- Datum: the elbow's lower hinge axis on the arm's middle plane; x toward the hand, y to the front, z outward.
- Job: outer forearm of a prosthesis. It joins a stump socket to a wrist unit and looks like a forearm.
- Socket, to be bonded in: 98 mm wide at x 12, 80 at x 64, ending at x 134. At the elbow, shell and socket end in one rounded brim round the stump, at x 36 in front, so that the arm can bend, and x -9.5 behind.
- On each side a 16 × 3 mm steel bar is let into the socket from x 12 to 68; its outer face slopes from z ±49.8 to ±38.1. Hinge plates 16.5 mm wide swing round the axis, inner faces at z ±42.9; with the arm fully bent they reach y 22.
- Wrist unit: face centre at (304.5, 14, 0), turned 6 degrees to the front; rim 50 × 6 mm, then a spigot 43 × 20 mm. An M12 set screw 14 mm behind the face is reached from the inner side.
- Cable guide: flat base at (96.5, 23, 32), facing 46 degrees forward of outward and 8 degrees toward the hand, with two 2.2 mm tapping screws 26 mm apart.
- Loads at x 420: 100 N across, 220 N pull.
- 200 a year, each to one wearer's sizes. Sweat, rain.

Each shell fits one wearer, so I sinter it in PA12, without tooling. It stands on its wrist end, and the powder leaves by both open ends.

Just past the socket's end the 100 N has a lever of about 290 mm, so 29 N m. An oval about 70 × 57 mm with a 2.4 mm wall has a section modulus near 6,400 mm³, which gives 4.5 MPa. A wall of 2.4 mm is therefore enough between x 72 and 277.

Toward the elbow the shell fills the space down to the socket, less 0.15 mm for glue, and channels close over the steel bars. It is cut back round each hinge so that the plates can swing.

At the wrist a solid ring is bored 43.3 mm for the spigot, and the end swells to a 51.6 mm bead just behind the rim. A 12.6 mm hole lets the set screw through, and also clocks the wrist during bonding.

The cable guide gets a flat pad 3 mm thick, with two bosses 7 mm deep, because 2.4 mm of wall holds too little screw thread.

The part in CadQuery (millimetres):

```python
"""Forearm shell."""

import math
import cadquery as cq

BAR_W = 16
BAR_T = 3
BAR_Z = 47
BAR_BEND_R = 6
LOWER_LENGTH, LOWER_BEND_AT, LOWER_BEND = 68, 11.5, 12  # length from the pivot; the run past the bend is buried
INNER_LINK_T = 4  # as high as a nut
SHELL_ROWS = [
    (-18, -20, 41.5, 54, -2, 2.2, 2), (4, -20, 41.5, 54, -2, 2.2, 2), (26, -20.6, 41, 52, -2, 2.2, 2), (66, -24, 38, 45, 0, 2.2, 2),
    (106, -26, 32.5, 39, 3, 2.2, 2.1), (146, -24.5, 32, 34, 4, 2, 2), (186, -21.5, 33, 30, 6, 2, 2),
    (226, -18.5, 34.5, 27.5, 8, 2, 2), (266, -14.5, 36.5, 26, 11, 2, 2), (306, -10.5, 39.5, 25, 14.5, 2, 2)]
SOCKET_ROWS = [
    (-18, -17.6, 39, 49.5, -2, 2.2, 2), (12, -17.6, 38.8, 49, -2, 2.2, 2), (38, -17.4, 37.5, 45.5, -1.5, 2.2, 2),
    (64, -16.9, 33.5, 40, 0, 2.2, 2), (90, -15.2, 25.5, 31, 1, 2.1, 2), (116, -11.5, 17, 21, 2, 2, 2), (134, -4, 8, 9, 2, 2, 2)]
STUMP_ROWS = [  # one wearer's
    (-18, -15.2, 36, 38.5, -2, 2.2, 2), (12, -15.2, 35.8, 38.5, -2, 2.2, 2), (38, -15, 34.7, 36.5, -1.5, 2.2, 2),
    (64, -14.5, 30.8, 33, 0, 2.2, 2), (90, -12.8, 23, 27.5, 1, 2.1, 2), (116, -9, 14.5, 18.3, 2, 2, 2), (131, -2.5, 6.5, 7.5, 2, 2, 2)]
SHELL_WALL, BOND_GAP, ROOM_FROM, ROOM_TO = 2.4, 0.15, 72, 277
OVAL_POINTS = 32
ROUND_STUMP = range(3, 3 + OVAL_POINTS)  # the brim's lines close beside the shell's seam
BRIM = [36, 32, 23, 13, 5, -0.5, -3.5, -5, -6, -6.5, -7, -7.5, -8, -8.5, -9, -9.3, -9.5]
BRIM_R, BRIM_ROLL = 2.5, 135  # both walls are rolled away from the skin
RELIEF_X, RELIEF_Z = 13.5, BAR_Z - INNER_LINK_T - 0.7
RELIEF = [(-30, -13, 0), (RELIEF_X - 1, -13, 3), (RELIEF_X + 1, 14, 3), (RELIEF_X - 3, 24, 4), (-30, 24, 0)]  # the shell is cut back round each hinge
BEAD_D, BEAD_W = 51.6, 1.6  # the shell's end is rolled up against the wrist
WRIST_AT, WRIST_YAW = (304.5, 14, 0), 6
WRIST_D, WRIST_RIM = 50, 6
SPIGOT_D = 43
SHOE_AT = 14
SET_HOLE = 12.6
PLATE_AT, PLATE_TILT, PLATE_SLOPE = (96.5, 23, 32), 46, 8
PLATE_W = 18
PLATE_END_W = 7.6
PLATE_PITCH = 26
PLATE_PILOT = 1.75
PAD_T = 3
PLATE_BOSS_D = 6
PLATE_BOSS_H = 7


def polar(radius, degrees):
    angle = math.radians(degrees)
    return cq.Vector(radius * math.cos(angle), radius * math.sin(angle), 0)


def oval_point(k, x, back, front, half, mid, n_back, n_front, inset=0):
    """Point k of a section across X, counted from its side: two half superellipses that meet at their widest line."""
    y, z, _ = polar(1, 90 + k * 360 / OVAL_POINTS).toTuple()
    n, reach = (n_front, front - mid) if y > 0 else (n_back, mid - back)
    size = (abs(y) ** n + abs(z) ** n) ** (1 / n)
    return cq.Vector(x, mid + (reach - inset) * y / size, (half - inset) * z / size)


def loop(points):
    edge = cq.Edge.makeSpline(points, periodic=True, parameters=list(range(len(points) + 1)))
    return cq.Wire.assembleEdges([edge])


def skin(rows, inset=0):
    loops = [loop([oval_point(k, *row, inset) for k in range(OVAL_POINTS)]) for row in rows]
    return cq.Workplane(obj=cq.Solid.makeLoft(loops))


LOWER_RUN = LOWER_LENGTH - LOWER_BEND_AT
LOWER_SHANK = cq.Location((LOWER_BEND_AT, 0, -BAR_BEND_R), (0, LOWER_BEND, 0)) * cq.Location((0, 0, BAR_BEND_R))
WRIST = cq.Location(WRIST_AT, (0, 0, WRIST_YAW))
WRIST_UNIT = WRIST * cq.Location((0, 0, 0), (0, 90, 0))  # Z along the wrist unit's axis, X toward the arm's inner side
PLATE = cq.Location(PLATE_AT, (-PLATE_TILT, 0, 0)) * cq.Location((0, 0, 0), (0, PLATE_SLOPE, 0))
UPPER_SHANK = cq.Location((0, 0, BAR_Z)) * LOWER_SHANK
SHANKS = [UPPER_SHANK, cq.Location((0, 0, 0), (180, 0, 0)) * UPPER_SHANK]


def stump_row(x):
    a, b = next(pair for pair in zip(STUMP_ROWS, STUMP_ROWS[1:]) if x <= pair[1][0] + 1e-6)
    return [u + (v - u) * (x - a[0]) / (b[0] - a[0]) for u, v in zip(a, b)]


def brim_x(k):
    from_front = (k + OVAL_POINTS // 4) % OVAL_POINTS
    return BRIM[min(from_front, OVAL_POINTS - from_front)]


def brim_loop(depth, out, share=0):
    """A line round the socket, so deep inside the brim and so far out from the stump; share moves it on toward the stump's end."""
    points = []
    for k in ROUND_STUMP:
        step = oval_point(k + 1, *STUMP_ROWS[0]) - oval_point(k - 1, *STUMP_ROWS[0])
        stretch = math.hypot(1, (brim_x(k + 1) - brim_x(k - 1)) / step.Length)
        x = brim_x(k) + depth * stretch
        points.append(oval_point(k, *stump_row(x + share * (STUMP_ROWS[-1][0] - x)), -out))
    return loop(points)


def wall_faces(loops):
    """The wall of a loft without its end caps, which are bounded by a single edge."""
    return [face for face in cq.Solid.makeLoft(loops).Faces() if len(face.Edges()) > 1]


def stump_room():
    """The room of the stump, which rolls out over the brim, and all that lies behind it."""
    cavity = [brim_loop(BRIM_R, 0, share) for share in (1, 0.94, 0.86, 0.74, 0.6, 0.45, 0.3, 0.15, 0)]
    turns = [polar(BRIM_R, BRIM_ROLL * k / 6) for k in range(7)]
    roll = [brim_loop(BRIM_R - turn.y, BRIM_R - turn.x) for turn in turns]
    outside = brim_loop(2.5 * BRIM_R, 9 * BRIM_R)
    behind = loop([oval_point(k, 2 * STUMP_ROWS[0][0], *STUMP_ROWS[0][1:], -10 * BRIM_R) for k in ROUND_STUMP])
    faces = [cq.Face.makeFromWires(cavity[0]), cq.Face.makeFromWires(behind)]
    for loops in (cavity, roll, [roll[-1], outside], [outside, behind]):
        faces += wall_faces(loops)
    return cq.Workplane(obj=cq.Solid.makeSolid(cq.Shell.makeShell(faces)).fix())


def plate_outline():
    side = math.degrees(math.acos((PLATE_W - PLATE_END_W) / PLATE_PITCH))
    a, b = polar(PLATE_W / 2, side), cq.Vector(PLATE_PITCH / 2, 0, 0) + polar(PLATE_END_W / 2, side)
    end = (PLATE_PITCH + PLATE_END_W) / 2
    return (
        cq.Workplane(cq.Plane(PLATE))
        .moveTo(b.x, b.y)
        .lineTo(a.x, a.y)
        .threePointArc((0, PLATE_W / 2), (-a.x, a.y))
        .lineTo(-b.x, b.y)
        .threePointArc((-end, 0), (-b.x, -b.y))
        .lineTo(-a.x, -a.y)
        .threePointArc((0, -PLATE_W / 2), (a.x, -a.y))
        .lineTo(b.x, -b.y)
        .threePointArc((end, 0), (b.x, b.y))
        .close()
    )


room = skin(SHELL_ROWS, SHELL_WALL).intersect(
    cq.Workplane(origin=((ROOM_FROM + ROOM_TO) / 2, 0, 0)).box(ROOM_TO - ROOM_FROM, 200, 200))
wrist_end = WRIST_UNIT * cq.Location((0, 0, -WRIST_RIM))
bead = cq.Solid.makeCone(
    WRIST_D / 2 - BEAD_W, BEAD_D / 2, 2 * BEAD_W, cq.Vector(0, 0, -2 * BEAD_W), cq.Vector(0, 0, 1)).moved(wrist_end)

shell = (
    skin(SHELL_ROWS)
    .cut(stump_room())
    .cut(skin(SOCKET_ROWS, -BOND_GAP))
    .union(cq.Workplane(obj=bead))
    .cut(room)
)

# flat pad under the base plate, with bosses for its screws
screws = cq.Workplane(cq.Plane(PLATE)).pushPoints([(-PLATE_PITCH / 2, 0), (PLATE_PITCH / 2, 0)])
shell = (
    shell
    .union(plate_outline().extrude(-PAD_T))
    .cut(plate_outline().extrude(PAD_T))
    .union(screws.circle(PLATE_BOSS_D / 2).extrude(-PLATE_BOSS_H, combine=False))
    .cut(screws.circle(PLATE_PILOT / 2).extrude(-(PLATE_BOSS_H + 1), combine=False))
)

relief = (
    cq.Workplane("XY")
    .workplane(offset=RELIEF_Z / 2)
    .polyline([(x, y) for x, y, _ in RELIEF])
    .close()
    .extrude(RELIEF_Z)
)
for x, y, radius in RELIEF:
    if radius:
        relief = relief.edges(cq.selectors.NearestToPointSelector((x, y, RELIEF_Z))).fillet(radius)
shell = shell.cut(relief).cut(relief.mirror("XY"))

# channels over the lower bars
for shank in SHANKS:
    channel = cq.Workplane(cq.Plane(shank * cq.Location((-2, 0, BAR_T + BOND_GAP - 8))))
    shell = shell.cut(channel.box(LOWER_RUN + 3, BAR_W + 2 * BOND_GAP, 8, centered=(False, True, False)))

# end face and seat of the wrist, and the way to its set screw
shoe_way = WRIST_UNIT * cq.Location((0, 0, -SHOE_AT), (0, 90, 0))
shell = (
    shell
    .cut(cq.Workplane(cq.Plane(wrist_end)).circle(WRIST_D).extrude(20))
    .cut(cq.Workplane(cq.Plane(wrist_end)).circle(SPIGOT_D / 2 + BOND_GAP).extrude(WRIST_AT[0] - ROOM_TO, both=True))
    .cut(cq.Workplane(cq.Plane(shoe_way)).circle(SET_HOLE / 2).extrude(WRIST_D))
)

result = shell
```
